Background: an air splint opens a clenched hand that lies on a cloth pad. Under each front corner of the pad a small pocket with a bladder has to lift the outer finger. This part is the pocket's roof and side walls; separate panels close its two ends.

- Datum: the pocket's rear end, on its centre line. The knuckles' fold line crosses 27 mm ahead of it, the finger joints' 78 mm ahead.
- At 40 kPa it must give at least 0.25 N m at the knuckles and 0.6 N m at the finger joints.
- The free strip of pad is 27 mm wide at the datum and 78 mm wide 138 mm further on. The pad ends 163 mm from the datum. It is 3 mm thick and folds about its middle, so levers count from there.
- The rear end panel leans in by 20° from upright and the front one by 35°; higher up they lean by 50° and 55°.
- The bladder must come out without unpicking a seam.
- Flat-bed sewing only; wiped with disinfectant; 1,200 a year.

The free strip is a wedge, so the pocket is one too. Inside it grows from 13 mm wide and 23 mm high at the rear to 57 mm wide and 38 mm high at the front, 138 mm on. With its feet it is about 24 mm wide at the rear, within the 27 mm there.

Torque is pressure x section x depth of the section's middle. At the knuckles 0.04 x 490 x 14.6 = 0.29 N m, and at the finger joints 0.04 x 1,070 x 16.6 = 0.71 N m.

I laser-cut it from 0.5 mm coated nylon as one flat panel that arches over from foot to foot. Its 8 mm feet turn outward, so the seams to the pad lie in the open. The ends are cut to the slope of the end panels.

A slit of 68 x 3 mm along the crown takes a zip. The zip is sewn in while the panel is still flat.

CAD program (FreeCAD, mm):

```python
"""Short pocket. The origin is the datum, on the pad's underside; x runs toward the fingertips.
It is drawn crown up, with the pad's face at z = 0; in use it hangs crown down under the pad.
The tables also serve the splint's other pouches, two of which a pleat joins at the wrist. This part uses only the "Short" entries."""

import math
import FreeCAD as App
import Part
from FreeCAD import Vector


def sin(degrees):
    return math.sin(math.radians(degrees))


def cos(degrees):
    return math.cos(math.radians(degrees))


def tan(degrees):
    return math.tan(math.radians(degrees))


DART_X = 4
CLOTH_T, SEAM = 0.5, 6  # coated nylon, and the allowance that each panel has beyond a seam
LAP, FOOT_W = 2 * SEAM, SEAM + 2  # a lapped seam is stitched along its middle, a foot 2 from its wall
FOOT_BEND = 1
KNEE_R = 8
END_LEANS = [(20, 50), (35, 55)]  # heel and nose lean in, and above their knee further in
SLIT_W = 3
SLIT_ENDS = (LAP, SEAM)
LONG = (24.5, 43, 19.5)
LONG_TUCK = 20
PLEAT, FOREARM = ([size - layers * CLOTH_T for size in LONG] for layers in (1, 2))
POUCHES = {  # near and far end, inside: x, half width, height, radius of the shoulders; then the walls' outward lean
    "Forearm": ((-202, *FOREARM), (DART_X, *FOREARM), LONG_TUCK),
    "Pleat": ((DART_X, *PLEAT), (DART_X, *PLEAT), LONG_TUCK),
    "Palm": ((DART_X, *LONG), (229, *LONG), LONG_TUCK),
    "Short": ((0, 6.5, 23, 3.5), (138, 28.5, 38, 22), 8),
    "Finger": ((0, 5.5, 17, 3), (100, 23, 31, 17), 10),
    "Thumb": ((0, 14.5, 27, 10), (118, 21.5, 41, 16), 10),
}
ZIPS = {"Forearm": (110, -52), "Palm": (86, 183), "Short": (86, 100), "Finger": (56, 67), "Thumb": (56, 80)}  # length, and x of the slider when shut
HEEL, NOSE = 0, 1
STEPS = 48  # along each curve of the arch


def section_at(kind, x):
    """Half width, height and shoulder radius of a pouch's inside."""
    near, far, _ = POUCHES[kind]
    return [u + (v - u) * (x - near[0]) / (far[0] - near[0] or 1) for u, v in zip(near[1:], far[1:])]


def section_corners(kind, x, chords):
    """Half a section: the wall's foot, and points round the shoulder."""
    (half, high, radius), tuck = section_at(kind, x), POUCHES[kind][2]
    turns = [(90 + tuck) * k / chords - tuck for k in range(chords + 1)]
    shoulder = [Vector(x, half - radius, high - radius) + Vector(0, cos(turn), sin(turn)) * radius for turn in turns]
    return [shoulder[0] - Vector(0, tan(tuck), 1) * shoulder[0].z, *shoulder]


def across(corner):
    return Vector(corner.x, -corner.y, corner.z)


def end_knee(kind, end):
    """The knee of a heel or nose, and the way into the pouch below and above it."""
    (x, *_, radius), way = POUCHES[kind][end], 1 - 2 * end
    chords = 1 + min(int(radius // SEAM), 2)
    near, far = (section_corners(kind, at, chords)[1 + chords // 2] for at in (x, x + way))
    below, above = (Vector(way * cos(lean), 0, -sin(lean)) for lean in END_LEANS[end])
    run = far - near
    return near + run * ((Vector(x, 0, 0) - near).dot(below) / run.dot(below)), below, above


def end_point(kind, end, start, run):
    """Where a line along the arch meets the heel or nose, whose knee is rounded."""
    knee, below, above = end_knee(kind, end)
    centre = knee + (below + above) * (KNEE_R / (1 + below.dot(above)))
    low, high = (start + run * ((knee - start).dot(inward) / run.dot(inward)) for inward in (below, above))
    if low.z <= (centre - below * KNEE_R).z:
        return low
    if high.z >= (centre - above * KNEE_R).z:
        return high
    flat = Vector(run.x, 0, run.z)
    offset = Vector(start.x - centre.x, 0, start.z - centre.z)
    a, b, c = flat.dot(flat), flat.dot(offset), offset.dot(offset) - KNEE_R ** 2
    way = 1 - 2 * end
    return start + run * ((-b - way * math.sqrt(b * b - a * c)) / a)


def arch_section(kind, x):
    """From the edge of one foot, over the crown, to the edge of the other: the points of each strip, with the way out of the pouch."""
    foot, *shoulder = section_corners(kind, x, STEPS)
    radius, tuck = FOOT_BEND + CLOTH_T, POUCHES[kind][2]
    centre = foot + Vector(0, radius * tan(45 + tuck / 2), radius)
    turns = [(90 + tuck) * k / STEPS for k in range(STEPS + 1)]
    up = Vector(0, 0, 1)
    bend_out = [Vector(0, sin(turn), cos(turn)) for turn in turns]
    shoulder_out = [Vector(0, cos(turn - tuck), sin(turn - tuck)) for turn in turns]
    bend = [centre - out * radius for out in bend_out]
    wall = [bend[-1] + (shoulder[0] - bend[-1]) * (k / STEPS) for k in range(STEPS + 1)]
    half = [
        [(foot + Vector(0, FOOT_W, 0), up), (bend[0], up)],
        list(zip(bend, bend_out)),
        [(point, bend_out[-1]) for point in wall],
        list(zip(shoulder, shoulder_out)),
    ]
    crown = [(shoulder[-1], up), (across(shoulder[-1]), up)]
    other = [[(across(point), across(out)) for point, out in strip[::-1]] for strip in half[::-1]]
    return half + [crown] + other


def sheet(row, other, flat=False):
    """The face between two rows of points."""
    edges = []
    for points in (row, other):
        curve = Part.BSplineCurve()
        curve.interpolate(Points=points, Parameters=[k / (len(points) - 1) for k in range(len(points))])
        edges.append(curve.toShape())
    if not flat:
        return Part.makeRuledSurface(edges[0], edges[1])
    first, last = (Part.LineSegment(row[k], other[k]).toShape() for k in (0, -1))
    return Part.Face(Part.Wire([edges[0], last, edges[1], first]))


def zip_place(kind):
    """On the pouch's ridge, at the zip's shut end."""
    length, x = ZIPS[kind]
    near, far = (Vector(u, 0, section_at(kind, u)[1]) for u in (x - length, x))
    along = (far - near).normalize()
    return App.Placement(far + along.cross(Vector(0, 1, 0)) * CLOTH_T, App.Rotation(Vector(1, 0, 0), along))


def zip_slit(kind):
    length = ZIPS[kind][0]
    middle = (SLIT_ENDS[0] - SLIT_ENDS[1] - length) / 2
    reach = (length - sum(SLIT_ENDS) - SLIT_W) / 2
    depth = 4 * CLOTH_T
    slit = Part.makeBox(2 * reach, SLIT_W, 2 * depth, Vector(middle - reach, -SLIT_W / 2, -depth))
    rounds = [Part.makeCylinder(SLIT_W / 2, 2 * depth, Vector(middle + side * reach, 0, -depth)) for side in (-1, 1)]
    slit = slit.multiFuse(rounds).removeSplitter()
    return slit.transformed(zip_place(kind).toMatrix())


def arch_panel(kind):
    near, far = (arch_section(kind, end[0]) for end in POUCHES[kind][:2])
    faces, strips = [], []
    for near_strip, far_strip in zip(near, far):
        rows = [[], [], [], []]  # heel inside and outside, nose outside and inside
        for (start, out), (stop, _) in zip(near_strip, far_strip):
            run = (stop - start).normalize()
            thick = (out - Vector(run.dot(out) / run.x, 0, 0)).normalize() * CLOTH_T
            heel, nose = (end_point(kind, end, start, run) for end in (HEEL, NOSE))
            for row, point in zip(rows, (heel, heel + thick, nose + thick, nose)):
                row.append(point)
        flat = (near_strip[0][1] - near_strip[-1][1]).Length < 1e-6
        faces += [
            sheet(rows[0], rows[3], flat),
            sheet(rows[1], rows[2], flat),
            sheet(rows[0], rows[1]),
            sheet(rows[3], rows[2]),
        ]
        strips.append(rows)
    for rows, k in ((strips[0], 0), (strips[-1], -1)):  # the edges of the feet
        corners = [row[k] for row in rows]
        faces.append(Part.Face(Part.makePolygon(corners + corners[:1])))
    skin = Part.makeCompound(faces)
    skin.sewShape()
    return Part.makeSolid(skin.Shells[0]).cut(zip_slit(kind))


result = arch_panel("Short")
Part.show(result)
```
